This arm carries one rotor motor of a 250 g quadcopter and folds back 123 degrees by hand. Datum: the vertical hinge axis at the arm's lower bearing face, x outward, y toward the nose. Lugs stand at z = -0.05 and 9.55 mm. From below comes a 4.6 mm post, 2.1 mm high, with a keyed stem above it to 5.4; from above, an 8.4 mm journal down to 7.7. On the stem a sprung cam, 6.5 mm across, needs two ridges 1.0 mm high with 35 degree flanks, at 62.5 and 242.5 degrees from x toward y, to hold the arm open or folded. The motor axis is at (85.4, 8.0), its seat at z = 6.7, with three M1.6 screws on a 9 mm circle; its 18.4 mm bell turns from 2.2 mm above the seat. Three 1.0 mm wires, a 0.75 mm lead and a 0.65 mm coax must pass the hinge. A separate cover closes the underside, and a hollow leg hangs below the motor. A landing puts 8 N on the leg. Yearly need: 60,000.

Stiffness for little mass decides the material, PA6 with 30 % glass, moulded as a channel about 10 mm wide with 1 mm walls. It is open below, so the wires are laid in rather than threaded, and the bonded cover later makes it a box. The triangular pocket in the root's top is only 0.4 mm deep, which leaves 0.6 mm of the 1.0 mm roof: at 1.2 mm deep it would break through into the channel over 9.1 by 6.0 mm, and open that box beside the hinge. The barrel is 11.2 mm across, with a bearing at each end and a 6.8 mm bore between them for cam and spring; the two ridges are moulded on the bore's floor. A waist of 8.9 mm diameter and 4.0 mm height takes the wires and lead stacked, 3.75 mm in all, with the coax outside them, and a window beside it lets them out of the channel. That undercut needs one slide; the core forms the rest of the channel from below, and the cavity half forms the barrel's bore, the upper bearing and the motor's cup, which open upward. The motor sits in an 18.4 mm cup with a 1.2 mm floor, whose rim stops 0.3 mm below the turning bell. Crossed ribs 1.3 mm thick reach down into the leg, so that side loads do not hang on its two small screws.

CAD program (build123d, mm):

```python
"""Arm front right."""

import math
from functools import cache
from build123d import *

WALL = 1.0
DRAFT = 0.7  # ribs, bosses and inner walls
SMALL_PILOT = 1.1
SMALL_BOSS = 3.1
MOTOR_CLEAR = 1.9
REAR_ARM_Z, FRONT_ARM_Z = 6.3, 36.3
ARM_IN, ARM_OUT, ARM_HIGH, ARM_LOW, ROOT_HIGH = -0.8, 9.0, 12.2, 9.5, 9.3
SEAM_AT = 67.2
SEAM_SLANT = 0.5
SEAM_WIDE = 0.25
SEAM_DEEP = 0.12
COVER_FROM = 21.0
COVER_Z = 0.4
COVER_SCREW_X, COVER_SCREW_Y, COVER_BOSS_Z = (27.0, 56.5), 5.7, 1.6
BARREL_D, WAIST_D, WAIST_Z, WINDOW_END = 11.2, 8.9, (2.9, 6.9), 11.5
BORE_D = 6.8
BORE_FLOOR = 2.1
POST_D = 4.6
HINGE_PLAY = 0.15
JOURNAL_D = 8.4
JOURNAL_Z = 7.7
LOBE_HIGH = 1.0
LOBE_CREST = 0.5
LOBE_FLANK = 35.0
LOBE_AT = 62.5
MOTOR_AT, CUP_D, CUP_RIM, CUP_FLOOR, CUP_FLOOR_THICK = (85.4, 8.0), 18.4, 8.6, 6.7, 1.2
UNDER_SHARE = 0.6
LEG_TURN = 11.0
LEG_TOP, LEG_FOOT = (2.3, 11.0, 5.0), (2.8, 9.4, 4.0)  # inner face, outer face, half width
FOOT_TOP, FOOT_FOOT = (-0.8, 8.2, 3.7), (0.2, 7.2, 2.9)
LEG_SPIGOT, FOOT_SPIGOT = (10.6, 8.0, 4.6, -7.5), (8.7, 5.6, 2.9, -4.6)  # end of the web, place and half width of the flange, tip
SPIGOT_FROM = 3.35
SPIGOT_THICK = 1.3
LEG_SCREW_AT = (-2.0, 5.9)
BELL_D = 18.4
MOTOR_PCD = 9.0


def tan(degrees):
    return math.tan(math.radians(degrees))


def polar(r, degrees):
    return r * math.cos(math.radians(degrees)), r * math.sin(math.radians(degrees))


def rect(x0, x1, y0, y1, r=0):
    return [(x0, y0, r), (x1, y0, r), (x1, y1, r), (x0, y1, r)]


def centred(w, h, r=0, at=(0, 0)):
    return rect(at[0] - w / 2, at[0] + w / 2, at[1] - h / 2, at[1] + h / 2, r)


def both(half):
    """A whole outline from its half on the +x side."""
    return [*half, *((-c[0], *c[1:]) for c in reversed(half) if c[0])]


def outline(corners, z=0.0, inset=0.0):
    """The closed wire through rounded corners at height z, moved inward by inset."""
    points = [Vector(c[0], c[1], z) for c in corners]
    hand = math.copysign(1, sum(a.cross(b).Z for a, b in zip(points, points[1:] + points[:1])))
    bends = []
    for k, corner in enumerate(corners):
        come, go = (points[k] - points[k - 1]).normalized(), (points[(k + 1) % len(points)] - points[k]).normalized()
        turn = math.atan2(come.cross(go).Z, come.dot(go)) * hand
        inward = Vector(-come.Y - go.Y, come.X + go.X).normalized() * hand
        tip = points[k] + inward * (inset / math.cos(turn / 2))
        r = max(corner[2] - inset * math.copysign(1, turn), 0.15) if len(corner) > 2 and corner[2] else 0
        reach, sag = r * abs(math.tan(turn / 2)), math.copysign(r / math.cos(turn / 2) - r, turn)
        bends.append((tip - come * reach, tip + inward * sag, tip + go * reach))
    edges = []
    for bend, following in zip(bends, bends[1:] + bends[:1]):
        if (bend[2] - bend[0]).length > 1e-6:
            edges.append(Edge.make_three_point_arc(*bend))
        if (following[0] - bend[2]).length > 1e-6:
            edges.append(Edge.make_line(bend[2], following[0]))
    return Wire(edges)


def lofted(*sections, plane=Plane.XY):
    """A ruled loft through sections (corners, height, inset)."""
    return Solid.make_loft([outline(*s) for s in sections], ruled=True).transform_shape(plane.reverse_transform)


def prism(corners, z0, z1, draft=DRAFT, inset=0.0, plane=Plane.XY):
    """An extrusion that has the outline at z0 and narrows by draft toward z1."""
    if draft:
        return lofted((corners, z0, inset), (corners, z1, inset + abs(z1 - z0) * tan(draft)), plane=plane)
    return Solid.extrude(Face(outline(corners, z0, inset)), (0, 0, z1 - z0)).transform_shape(plane.reverse_transform)


def prism_y(corners, y0, y1, draft=DRAFT, inset=0.0):
    return prism(corners, -y0, -y1, draft, inset, Plane.XZ)


def prism_x(corners, x0, x1, draft=DRAFT, inset=0.0):
    return prism(corners, x0, x1, draft, inset, Plane.YZ)


def block(x0, x1, y0, y1, z0, z1):
    return prism(rect(x0, x1, y0, y1), z0, z1, 0)


def pin(d, z0, z1, at=(0, 0), draft=DRAFT, plane=Plane.XY):
    """A boss or core pin of diameter d at z0 that narrows by draft toward z1."""
    long = abs(z1 - z0)
    foot = Plane(plane.from_local_coords((*at, z0)), plane.x_dir, plane.z_dir * (z1 - z0))
    return Solid.make_cone(d / 2, d / 2 - long * tan(draft), long, foot) if draft else Solid.make_cylinder(d / 2, long, foot)


def bore(d, z0, z1, at=(0, 0), plane=Plane.XY):
    return pin(d, z0, z1, at, 0, plane)


def turned(profile, arc=360.0, start=0.0):
    """A revolve of corners (radius, height) about z."""
    section = Face(outline(profile)).transform_shape(Plane.XZ.reverse_transform)
    return Solid.revolve(section, arc, Axis.Z).rotate(Axis.Z, start)


def join(*shapes):
    for shape in shapes:
        add(shape)


def cut(*shapes):
    for shape in shapes:
        add(shape, mode=Mode.SUBTRACT)


def keep(shape):
    add(shape, mode=Mode.INTERSECT)


SIDES = (1, -1)


def seam_x(y, gap=0.0):
    """Where the slanted seam near the arm's end crosses y."""
    return SEAM_AT - SEAM_SLANT * y + gap


NECK = [(MOTOR_AT[0], ARM_IN, 0), (MOTOR_AT[0], 14, 0), (78.6, 13, 0), (74, ARM_OUT, 5)]
ARM_PLAN = [(2.4, -4.7, 0), (6.6, ARM_IN, 4), *NECK, (4.5, ARM_OUT, 2.5), (-3.3, 4.1, 0)]
CHANNEL_PLAN = [(3, ARM_IN, 0), *NECK, (3, ARM_OUT, 3)]
LEG_FRAME = Location((*MOTOR_AT, 0), (0, 0, LEG_TURN))
MOTOR_SCREWS = [polar(MOTOR_PCD / 2, 60 + 120 * k) for k in range(3)]
LEG_SCREWS = [(LEG_SCREW_AT[0], s * LEG_SCREW_AT[1]) for s in SIDES]


def leg_section(inner, outer, half):
    return [(inner, -half, 1.5), (outer - 0.4, -half, 1.3), (outer + 0.2, 0, 2 * half), (outer - 0.4, half, 1.3), (inner, half, 1.5)]


def under_arm(drop, lift=0.0):
    """All below the arm's underside beyond its root; it falls along the neck of a rear arm."""
    z, drop = COVER_Z + lift, drop * UNDER_SHARE
    return prism_y([(COVER_FROM, z), (68, z), (75, z - drop), (130, z - drop), (130, -60), (COVER_FROM, -60)] if drop else rect(COVER_FROM, 130, -60, z), -30, 50, 0)


def arm_roof(drop, wall=0.0):
    """All under the arm's top, which falls across it, has a bevel on its high edge and sinks to the motor's cup."""
    section = [(-12, -8), (20, -8), (20, ARM_LOW), (ARM_OUT - 0.7, ARM_LOW), (ARM_IN + 1.0, ARM_HIGH), (-12, ARM_HIGH - 9)]
    across = prism_x([(y, z - wall) for y, z in section], 12, 110, 0) + block(-10, 12, -12, 20, -8, ROOT_HIGH + 1)
    rim, top = CUP_RIM - drop - 1.2 * wall, ARM_HIGH + 0.3
    return across & prism_y([(-10, -8), (110, -8), (110, rim), (77.5, rim), (69.5 - 0.5 * drop, top - 1.2 * wall), (-10, top)], -12, 20, 0)


def arm_step(wall=0.0):
    """What is left off the top toward the root, up a slanted ramp."""
    return prism([(-10, -10), (27.5 + wall, -10), (12.3 + wall, 11.5), (-10, 11.5)], ROOT_HIGH - wall, ARM_HIGH + 1, -50)


def arm_room(drop):
    """The wires' channel, and the hollow under the motor's cup."""
    low, ceiling = COVER_Z - drop - 1, CUP_FLOOR - CUP_FLOOR_THICK - drop
    channel = prism(CHANNEL_PLAN, low, ARM_HIGH, inset=WALL - 0.05) & arm_roof(drop, WALL)
    channel -= [arm_step(WALL), pin(BARREL_D - 0.8, low - 1, ARM_HIGH, draft=-DRAFT)]
    channel -= [pin(CUP_D + 0.1, ceiling, ARM_HIGH + 1, MOTOR_AT, -DRAFT), pin(BELL_D + 3.4, CUP_RIM - drop - 1.1, ARM_HIGH + 1, MOTOR_AT, -5)]
    lug = LEG_FRAME * prism(leg_section(*LEG_TOP), low, 3.6, inset=WALL)
    return channel + pin(CUP_D - 2 * WALL, low, ceiling, MOTOR_AT) + ([] if drop else [lug])


def arm_waist(reach=-7.0):
    """The groove round the barrel and the window beside it, through which the wires pass."""
    r = WAIST_D / 2
    plan = [(-7, reach), (WINDOW_END + 0.1 - 0.02 * reach, reach), (WINDOW_END, 1.2), (r + 0.06, 1.2), (r - 0.04, -r, r - 0.1), (0.04 - r, -r, r - 0.1), (-r - 0.15, 5), (-7, 5)]
    return prism(plan, 0, ROOT_HIGH, 0) & prism_y(rect(-9, WINDOW_END, *WAIST_Z, 0.7), 5, reach, -DRAFT)


def arm_pocket():
    """A shallow recess in the root's top; it leaves 0.6 of the roof over the wires' channel."""
    return prism([(8.6, 0.4, 0.3), (18.4, 0.4, 0.3), (11.6, 6.6, 0.3)], ROOT_HIGH - 0.4, ROOT_HIGH + 0.5, 0)


def arm_seam(drop):
    """The slanted line near the arm's end, moulded as a groove."""
    line = prism([(seam_x(-3), -3), (seam_x(-3, SEAM_WIDE), -3), (seam_x(11, SEAM_WIDE), 11), (seam_x(11), 11)], -1, ARM_HIGH + 1, -0.6)
    return line - (prism(rect(50, 80, ARM_IN, ARM_OUT), -1, ARM_HIGH + 0.5, 0.6, SEAM_DEEP) & arm_roof(drop, SEAM_DEEP))


def flank(z):
    """The point at height z of a lobe's flank, across the lobe."""
    return LOBE_CREST / 2 + (BORE_FLOOR + LOBE_HIGH - z) / tan(LOBE_FLANK), z


def lobes():
    """Two ridges on the floor of the barrel."""
    ridge = prism_x(both([flank(BORE_FLOOR - 0.2), flank(BORE_FLOOR + LOBE_HIGH)]), 1.2, 3.7, 0) & bore(BORE_D + 0.6, 0, ROOT_HIGH)
    return [ridge.rotate(Axis.Z, LOBE_AT + turn) for turn in (0, 180)]


def leg_spigot(drop):
    """Crossed ribs under the cup that reach down into the leg or foot and take its side loads."""
    (end, flange, half, tip), floor = FOOT_SPIGOT if drop else LEG_SPIGOT, CUP_FLOOR - drop
    ribs = rect(SPIGOT_FROM, end, -SPIGOT_THICK / 2, SPIGOT_THICK / 2), centred(SPIGOT_THICK, 2 * half, at=(flange, 0))
    web, cross = (LEG_FRAME * prism(rib, floor - 0.5, tip, 0.55) for rib in ribs)
    outside_cup = block(70, 110, -10, 30, 4, floor) - bore(CUP_D - WALL, 0, floor, MOTOR_AT)
    return web + cross - outside_cup - (under_arm(drop) - stem(drop, WALL + 0.12))


def arm(drop):
    low, rim, floor = COVER_Z - drop * UNDER_SHARE, CUP_RIM - drop, CUP_FLOOR - drop
    with BuildPart() as part:
        join(prism(ARM_PLAN, -1, ARM_HIGH + 0.5, 0.6), pin(BARREL_D, 0, ROOT_HIGH + 0.5))
        keep(arm_roof(drop))
        join(pin(CUP_D, low, rim, MOTOR_AT))
        if not drop:
            lug = leg_section(*LEG_TOP)
            join(LEG_FRAME * lofted((lug, low, 0), (lug, 4.1, 0.1), (lug, 4.8, 0.8)))
        cut(pin(BELL_D + 1.2, rim, ARM_HIGH + 1, MOTOR_AT, -5), pin(CUP_D - 2.3, floor, rim + 1, MOTOR_AT, -DRAFT))
        cut(arm_step(), arm_room(drop), arm_waist(), arm_pocket(), arm_seam(drop))
        cut(under_arm(drop), block(-10, COVER_FROM, -10, 15, -2, 0))
        # the two bearings, and between them the bore with the detent's lobes
        seat = JOURNAL_D + HINGE_PLAY
        cut(pin(BORE_D, BORE_FLOOR, ROOT_HIGH + 1, draft=-0.55), bore(seat, JOURNAL_Z - 0.1, ROOT_HIGH + 1), pin(seat, ROOT_HIGH - 0.15, ROOT_HIGH + 0.1, draft=-45))
        join(*lobes())
        cut(bore(POST_D + HINGE_PLAY, -1, BORE_FLOOR + LOBE_HIGH + 0.5), pin(POST_D + HINGE_PLAY + 0.8, -0.1, 0.3, draft=45))
        # bosses for the wire cover
        for x in COVER_SCREW_X:
            join(prism(rect(x - 1.7, x + 1.7, COVER_SCREW_Y - 1.7, ARM_OUT - 0.3, 1.2), ARM_HIGH, COVER_BOSS_Z) & arm_roof(drop, 0.5))
            cut(pin(SMALL_PILOT + 0.05, COVER_BOSS_Z - 0.1, ARM_LOW - 0.8, (x, COVER_SCREW_Y), 0.55))
        # holes for the motor's screws, shaft and wires; spigot and bosses for the leg
        cut(*(LEG_FRAME * bore(d, floor - 2, floor + 1, at) for d, at in [(5.0, (0, 0)), *((MOTOR_CLEAR, at) for at in MOTOR_SCREWS)]))
        cut(LEG_FRAME * turned(rect(6.2, 7.85, floor - 1.5, floor + 0.5), 44, 172))
        join(leg_spigot(drop))
        for x, y in LEG_SCREWS:
            join(LEG_FRAME * prism(centred(SMALL_BOSS, SMALL_BOSS + 0.9, 1.2, (x, y * 1.08)), floor - 0.5, low))
            cut(LEG_FRAME * pin(SMALL_PILOT + 0.04, low - 0.1, floor - 1.2, (x, y)))
    return part.part


@cache
def make_arm_front_right():
    return arm(0)


def stem(drop, wall=0.0):
    """The leg or foot below its plate, or with wall the hollow in it."""
    top, foot, ground = (FOOT_TOP, FOOT_FOOT, -REAR_ARM_Z) if drop else (LEG_TOP, LEG_FOOT, -FRONT_ARM_Z)
    upper, lower = leg_section(*top), leg_section(*foot)
    if wall:
        return LEG_FRAME * lofted((lower, ground + wall + 0.2, wall), (upper, COVER_Z - drop * UNDER_SHARE + 0.1, wall - 0.05))
    return LEG_FRAME * lofted((lower, ground, 0.5), (lower, ground + 0.5, 0), (upper, COVER_Z - drop * (UNDER_SHARE + 0.2), 0))


result = make_arm_front_right()
```
